This member swings a robot's forearm about the shoulder; from the shoulder axis, x runs to the elbow axis at 850 mm and y along both axes. Reducer outputs meet it at y = −165: at the shoulder a 260 mm register, twelve M16 on 200 and a 10 mm dowel, peaking at 6,720 N m; at the elbow 200 mm, twelve M12 on 150 and a 10 mm dowel, peaking at 3,000 N m. A 58 mm cable conduit enters beside the shoulder, is clamped at x = 240 and 480, y = −329 (M6 at ±37), and leaves below the elbow; stop cups stand 25 mm either side of the mid-plane at x = 312, y = −136 (24 kN) and 13 mm either side at x = 669, y = −138 (22 kN), M10 zeroing gauges at x = 302, y = −108 and x = 664, y = −112, and flat covers may close its openings. M10 screws hold the shoulder's cups and M6 the elbow's. An M8 earth screw goes inside at x = 350, y = −185, and two M12 hoist rings go on one long edge at x = 280 and 590, y = −242. Low weight matters; 1,500 a year.

Weight here loads the shoulder, and the conduit needs a protected way through, so I choose a hollow box in A356, sand-cast flat round one long core and hardened to T6. Its walls are 16 mm. It is 332 mm high near the shoulder and narrows to 256 mm before the round elbow end, which is 330 mm across.

The shoulder end is open at the back. The conduit enters there, and a key reaches the twelve M16. With bare heads, 50 kN each and 0.12 friction on a 100 mm radius they would hold 7.2 kN m, against 6.7. That is too close to leave to the dowel, and it already puts 236 MPa on the aluminium. Sand-cast A356 yields at about 165 MPa even in T6, so the heads would sink in and the screws go slack. The screw seats are therefore 32 mm, for hardened washers 30 mm across and 4 mm thick. At 70 kN each the aluminium bears 150 MPa and the joint holds 10.1 kN m. A 180 mm opening at the elbow gives the same access to the M12. These need 28 kN each to hold 3.0 kN m, which under bare heads would be 250 MPa and again too much. Their seats are 26 mm, for hardened washers 24 mm across and 3 mm thick; 40 kN each then holds 4.3 kN m at 129 MPa. Over the washers and 30 mm of casting, M16 × 55 and M12 × 50 screws still reach 21 and 17 mm into the reducers.

Two cast bars, 24 × 18 mm, cross the box under a 430 × 100 mm window and carry the conduit clamps where hands can reach them. The stop cups sit on cast horns, 50 and 26 mm thick, which also hold the gauges. That saves four brackets. Both register faces are milled after hardening, which can warp the box, and from the same side, which keeps the two axes parallel.

The part in CadQuery (millimetres):

```python
"""Link arm, cast in A356 and hardened to T6. A2 is the shoulder axis, A3 the elbow axis; z = 0 is the mid-plane."""

import math
import cadquery as cq

WAYS = {"+X": (1, 0, 0), "-X": (-1, 0, 0), "+Y": (0, 1, 0), "-Y": (0, -1, 0), "+Z": (0, 0, 1), "-Z": (0, 0, -1)}


def facing(way, x=0, y=0, z=0):
    """The plane through a point that looks along an axis."""
    return cq.Plane((x, y, z), WAYS["+Y" if "X" in way else "+X"], WAYS[way])


def spots(plane, *points):
    return [cq.Plane(plane.toWorldCoords(p), plane.xDir, plane.zDir) for p in points]


def polar(radius, angle):
    return radius * math.cos(math.radians(angle)), radius * math.sin(math.radians(angle))


def ring(plane, circle, count, start=0):
    return spots(plane, *[polar(circle / 2, start + 360 * k / count) for k in range(count)])


def corners(plane, u, v):
    return spots(plane, (u, v), (-u, v), (-u, -v), (u, -v))


def lifted(mouths, height):
    return [spots(mouth, (0, 0, height))[0] for mouth in mouths]


def behind(mouths):
    """The same holes, seen from the other side of a wall."""
    return [cq.Plane(m.origin, m.xDir, m.zDir * -1) for m in mouths]


def turned_by(plane, angle):
    return plane.rotated((0, 0, angle))


PITCH = {3: 0.5, 4: 0.7, 5: 0.8, 6: 1, 8: 1.25, 10: 1.5, 12: 1.75, 16: 2, 20: 2.5}  # ISO 261
CLEAR = {3: 3.4, 4: 4.5, 5: 5.5, 6: 6.6, 8: 9, 10: 11, 12: 13.5, 16: 17.5, 20: 22}  # ISO 273
WASHER_SEATS = {12: 26, 16: 32}  # for hardened washers 24 and 30 across: bare heads would sink into the aluminium
RUN_OUT = 3  # pitches drilled below a thread
STOCK, DRAFT = 3, 1.5  # of castings
LEAD_IN = 0.5
LINK_L = 850
R2 = {"out": 80, "out_d": 260, "out_circle": 200, "out_count": 12, "out_screw": 16, "dowel": 10}
R3 = {"out": 60, "out_d": 200, "out_circle": 150, "out_count": 12, "out_screw": 12, "dowel": 10}
A2_SEAT_Y = -85  # the shoulder reducer's seat
A3_SEAT_Y = -105  # the elbow reducer's seat, in the forearm


def output_ring(plane, unit):
    return ring(plane, unit["out_circle"], unit["out_count"])


def output_dowel(plane, unit):
    """plane looks the way the output does."""
    return ring(plane, unit["out_circle"], 1, 180 / unit["out_count"])


SHOULDER_BUFFER_SCREW = 10
STOP_BUFFER_SCREW = 6
GAUGE_THREAD = 10
GAUGE_REACH = 15
NOTCH_HEAD = 6
HOIST_RINGS = {12: (30, 21), 16: (36, 27)}


def lifting_points(seats, thread, stock):
    face, depth = HOIST_RINGS[thread]
    return {"lifting seats": (lifted(seats, stock), face, stock, "sink", 1), "lifting threads": (seats, thread, depth, "tap")}


CLAMP_SCREWS = 37


def clamp_feet(*planes):
    """The conduit runs along each plane's x."""
    return [mouth for plane in planes for mouth in spots(plane, (0, CLAMP_SCREWS), (0, -CLAMP_SCREWS))]


BARREL_R = 268
LUG = [(-122, -8), (-122, 16), (-96, 16), (-96, 36, 4), (15, 36, 30), (58, -8)]  # a lug on the column's round shoulder: y, height above the round
A2_NOTCH_R, A2_GAUGE_Y = BARREL_R - 3 + LUG[1][1], -108  # the notch for the shoulder's gauge is on that lug's step
A2_BUFFER_R = 312
A2_BUFFER_Y = -136
HORN_T = 50
LINK_Y, LINK_FACE, LINK_WALL, LINK_FLOOR = -170, -160, 16, -195
LINK_ROWS = [(-90, 98, -300, -400, 50), (-10, 152, -319, -408, 72), (130, 166, -320, -408, 80), (400, 150, -320, -408, 78), (630, 128, -318, -408, 74), (770, 122, -268, -318, 66), (850, 118, -250, -296, 60)]
LINK_HUB = [(0, LINK_FACE + STOCK), (148, LINK_FACE + STOCK), (136, -278, 6), (0, -278)]
LINK_HEAD = [(0, LINK_FACE + STOCK), (160, LINK_FACE + STOCK), (160, -232), (165, -238), (165, -268, 30), (126, -323, 12), (0, -323)]
HUB_ROOM = [(0, -179), (68, -179, 6), (80, LINK_FLOOR - STOCK), (119, LINK_FLOOR - STOCK), (119, -450), (0, -450)]
HEAD_ROOM = [(0, -179), (46, -179, 6), (58, LINK_FLOOR - STOCK), (92, LINK_FLOOR - STOCK), (105, -184), (146, -184, 12), (148, -263, 20), (119, -303, 8), (90, -303), (90, -360), (0, -360)]
LINK_MOUTH = [(-200, -274), (-35, -274, 90), (115, -440), (-200, -440)]  # x, y: where the conduit enters
LINK_EXIT, LINK_EXIT_SIZE = facing("+X", 600, -372), (96, 120)
LINK_COVER = facing("-Y", 380, -409)
LINK_COVER_SIZE = (470, 136)
LINK_WINDOW = (430, 100)
ELBOW_COVER = facing("-Y", LINK_L, -320)
ELBOW_COVER_D = 224
LINK_CLAMP_X, LINK_CLAMP_Y, LINK_BAR = (240, 480), -329, (24, 18)  # the clamps stand on two cast bars, under the window
LINK_CLAMPS = [facing("-Y", x, LINK_CLAMP_Y) for x in LINK_CLAMP_X]
A2_OUT = facing("-Y", y=A2_SEAT_Y - R2["out"])
A3_OUT = facing("-Y", LINK_L, A3_SEAT_Y - R3["out"])
A2_GAUGE_R = A2_NOTCH_R + NOTCH_HEAD + GAUGE_REACH
HORN = [(A2_GAUGE_R - 10, -175), (A2_GAUGE_R - 10, -99), (A2_GAUGE_R, -99), (A2_GAUGE_R, -117), (345, -117), (400, -175)]  # x, y; its lip holds the shoulder's zeroing gauge
LINK_EARTH = facing("-Y", 350, LINK_Y - LINK_WALL + 1)
A3_BUFFER_R = 181
A3_BUFFER_Y = -138
ELBOW_HORN_T = 26
A3_NOTCH_R = 165
A3_GAUGE_Y = -112
A3_GAUGE_R = A3_NOTCH_R + NOTCH_HEAD + GAUGE_REACH
ELBOW_HORN = [(165, -175), (165, -123), (A3_GAUGE_R - 10, -123), (A3_GAUGE_R - 10, -103), (A3_GAUGE_R, -103), (A3_GAUGE_R, -123), (205, -123), (250, -175)]  # radius, y
HUB_FACE_D = 326
LINK_EYES, LINK_EYE_BOSS = [facing("+Z", 280, -242, 157), facing("+Z", 590, -242, 129)], (32, 32)


def cup_threads(screw, x, y, horn):
    return [facing("+Z", x, y, horn / 2), facing("-Z", x, y, -horn / 2)], screw, horn / 2 - 1, "tap"


# mouths, diameter, depth, kind, height of the tool over the mouth
LINK_HOLES = {
    "A2 pilot": ([facing("+Y", 0, LINK_FACE)], R2["out_d"], 5, "seat"),
    "A3 pilot": ([facing("+Y", LINK_L, LINK_FACE)], R3["out_d"], 5, "seat"),
    "A2 screw holes": (behind(output_ring(A2_OUT, R2)), CLEAR[R2["out_screw"]], 34),
    "A3 screw holes": (behind(output_ring(A3_OUT, R3)), CLEAR[R3["out_screw"]], 34),
    "A2 screw seats": (output_ring(facing("-Y", 0, LINK_FLOOR - STOCK), R2), WASHER_SEATS[R2["out_screw"]], STOCK, "sink"),
    "A3 screw seats": (output_ring(facing("-Y", LINK_L, LINK_FLOOR - STOCK), R3), WASHER_SEATS[R3["out_screw"]], STOCK, "sink"),
    "dowel holes": (behind(output_dowel(A2_OUT, R2) + output_dowel(A3_OUT, R3)), R2["dowel"], 14, "ream"),
    "A2 buffer threads": cup_threads(SHOULDER_BUFFER_SCREW, A2_BUFFER_R, A2_BUFFER_Y, HORN_T),
    "A3 buffer threads": cup_threads(STOP_BUFFER_SCREW, LINK_L - A3_BUFFER_R, A3_BUFFER_Y, ELBOW_HORN_T),
    "gauge thread": ([facing("+X", A2_GAUGE_R, A2_GAUGE_Y), facing("-X", LINK_L - A3_GAUGE_R, A3_GAUGE_Y)], GAUGE_THREAD, 13, "tap"),
    "clamp threads": (clamp_feet(*LINK_CLAMPS), 6, LINK_BAR[1] + 2, "tap"),
    **lifting_points(LINK_EYES, 12, 5),
    "earth seat": (lifted([LINK_EARTH], 2), 24, 2, "sink"),
    "earth thread": ([LINK_EARTH], 8, 14, "tap"),
    "cover threads": (corners(LINK_COVER, 190, 59) + corners(LINK_COVER, 65, 59), 6, 13, "tap"),
    "elbow cover threads": (ring(ELBOW_COVER, 204, 6, 30), 6, 13, "tap"),
}


def outline(points, plane):
    """A closed wire through corners (u, v) or (u, v, radius), ready to extrude or revolve."""
    area = sum(a[0] * b[1] - b[0] * a[1] for a, b in zip(points, points[1:] + points[:1]))
    path = [cq.Vector(p[0], p[1], 0) for p in (points if area > 0 else points[::-1])]
    face = cq.Face.makeFromWires(cq.Wire.makePolygon(path, close=True))
    for u, v, radius in [p for p in points if len(p) == 3]:
        corner = min(face.Vertices(), key=lambda vertex: (vertex.Center() - cq.Vector(u, v, 0)).Length)
        face = face.fillet2D(radius, [corner])
    return cq.Workplane(plane).newObject([face.outerWire().moved(cq.Location(plane))]).toPending()


def disc(plane, d, height):
    return cq.Workplane(plane).circle(d / 2).extrude(height)


def pad(plane, length, width, corner, height):
    sketch = cq.Sketch().rect(length, width).vertices().fillet(corner)
    return cq.Workplane(plane).placeSketch(sketch).extrude(height)


def spin(section, plane):
    """Revolves a half section (radius, height) about the plane's normal."""
    upright = cq.Plane(plane.origin, plane.xDir, plane.yDir * -1)
    return outline(section, upright).revolve(360, (0, 0, 0), (0, 1, 0))


def hole_tool(d, depth, kind="drill", over=0):
    r = d / 2
    wall = [(r, over), (r, -depth)]
    if kind == "seat":
        wall = [(r + LEAD_IN + 0.2, 0.2), (r, -LEAD_IN), (r, -depth)]
    if kind == "tap":
        wall += [(r - PITCH[d] / 2, -depth), (r - PITCH[d] / 2, -depth - RUN_OUT * PITCH[d])]
    if kind == "ream":
        wall += [(r - 0.1, -depth), (r - 0.1, -depth - 1)]
    return spin(wall + [(0, wall[-1][1]), (0, wall[0][1])], cq.Plane.XY())


def even(rows, count=20):
    """Rows at even steps, on curves that pass through the given ones and never overshoot them."""
    steps = [math.hypot(b[0] - a[0], max(abs(v - u) for u, v in zip(a[1:], b[1:]))) for a, b in zip(rows, rows[1:])]
    rates = [[(v - u) / h for u, v in zip(a, b)] for a, b, h in zip(rows, rows[1:], steps)]
    slopes = [rates[0], *([2 * p * q / (p + q) if p * q > 0 else 0 for p, q in zip(a, b)] for a, b in zip(rates, rates[1:])), rates[-1]]
    out = []
    for i in range(count):
        s, k = i * sum(steps) / (count - 1), 0
        while k < len(steps) - 1 and s > steps[k]:
            s, k = s - steps[k], k + 1
        t, h = s / steps[k], steps[k]
        weights = ((1 + 2 * t) * (1 - t) ** 2, t * t * (3 - 2 * t), t * (1 - t) ** 2 * h, t * t * (t - 1) * h)
        out.append([sum(w * v for w, v in zip(weights, values)) for values in zip(rows[k], rows[k + 1], slopes[k], slopes[k + 1])])
    return out


ALONG_Y = facing("+Y")


def link_section(x, half, facet, back, back_half, wall=0):
    """Flat toward the reducers, faceted toward the back, drafted from the middle."""
    lean = math.tan(math.radians(DRAFT))
    side = [(LINK_Y - wall - lean * half, half - wall, 22 - wall / 2), (facet + wall / 2, half - wall, 24), (back + wall + lean * back_half, back_half - wall / 2, 24)]
    return outline([(LINK_Y - wall, 0), *side, (back + wall, 0), *[(y, -z, r) for y, z, r in side[::-1]]], facing("+X", x)).val()


def horn_halves(points, height):
    """The halves of a horn, drafted from the mid-plane; its inner corners are round in the upper half, sharp in the lower."""
    upper = outline(points, facing("+Z")).extrude(height, taper=DRAFT)
    foot = outline(points, facing("+Z")).val()
    end = foot.offset2D(-height * math.tan(math.radians(DRAFT)), "intersection")[0]
    sharp = cq.Solid.makeLoft([foot, end.moved(cq.Location((0, 0, height)))], True)
    return upper, cq.Workplane(obj=sharp).mirror("XY")


def link_body():
    body = (
        cq.Workplane(obj=cq.Solid.makeLoft([link_section(*row) for row in even(LINK_ROWS)]))
        .cut(outline(LINK_MOUTH, facing("+Z", z=-200)).extrude(400))
        .union(spin(LINK_HUB, turned_by(ALONG_Y, 20)))
        .union(spin(LINK_HEAD, turned_by(facing("+Y", LINK_L), 160)))
        .union(pad(lifted([LINK_COVER], STOCK)[0], *LINK_COVER_SIZE, 30, -16))
    )
    for horn, thick in ((HORN, HORN_T), ([(LINK_L - r, y) for r, y in ELBOW_HORN], ELBOW_HORN_T)):
        for half in horn_halves(horn, thick / 2):
            body = body.union(half)
    return body


def link_room():
    room = (
        cq.Workplane(obj=cq.Solid.makeLoft([link_section(*row, LINK_WALL) for row in even(LINK_ROWS)[1:-1]]))
        .cut(spin([(0, LINK_FACE), (150, LINK_FACE), (150, -184), (128, LINK_FLOOR - STOCK - 1), (0, LINK_FLOOR - STOCK - 1)], turned_by(ALONG_Y, 180)))
        .cut(spin([(0, LINK_FACE), (120, LINK_FACE), (120, -330), (0, -330)], facing("+Y", LINK_L)))
    )
    for x in LINK_CLAMP_X:
        room = room.cut(pad(facing("+Z", x, LINK_CLAMP_Y + LINK_BAR[1] / 2, -200), *LINK_BAR, 3, 400))
    for eye in LINK_EYES:
        room = room.cut(disc(eye, LINK_EYE_BOSS[0], -LINK_EYE_BOSS[1]))
    return (
        room.union(spin(HUB_ROOM, turned_by(ALONG_Y, 180)))
        .union(spin(HEAD_ROOM, facing("+Y", LINK_L)))
        .union(pad(lifted([LINK_COVER], -40)[0], *LINK_WINDOW, 20, 80))
        .union(pad(lifted([LINK_EXIT], 20)[0], *LINK_EXIT_SIZE, 28, 160))
    )


link = link_body().cut(link_room())

# machined faces
for x in (0, LINK_L):
    link = link.cut(disc(facing("+Y", x, LINK_FACE), HUB_FACE_D, STOCK + 2))
link = link.cut(cq.Workplane(LINK_COVER).rect(LINK_COVER_SIZE[0] + 10, LINK_COVER_SIZE[1] + 10).extrude(STOCK + 2))
link = link.cut(disc(ELBOW_COVER, ELBOW_COVER_D + 4, 30))

for mouths, *sizes in LINK_HOLES.values():
    tool = hole_tool(*sizes).val()
    link = link.cut(cq.Workplane().newObject([tool.moved(cq.Location(mouth)) for mouth in mouths]))

result = link
```
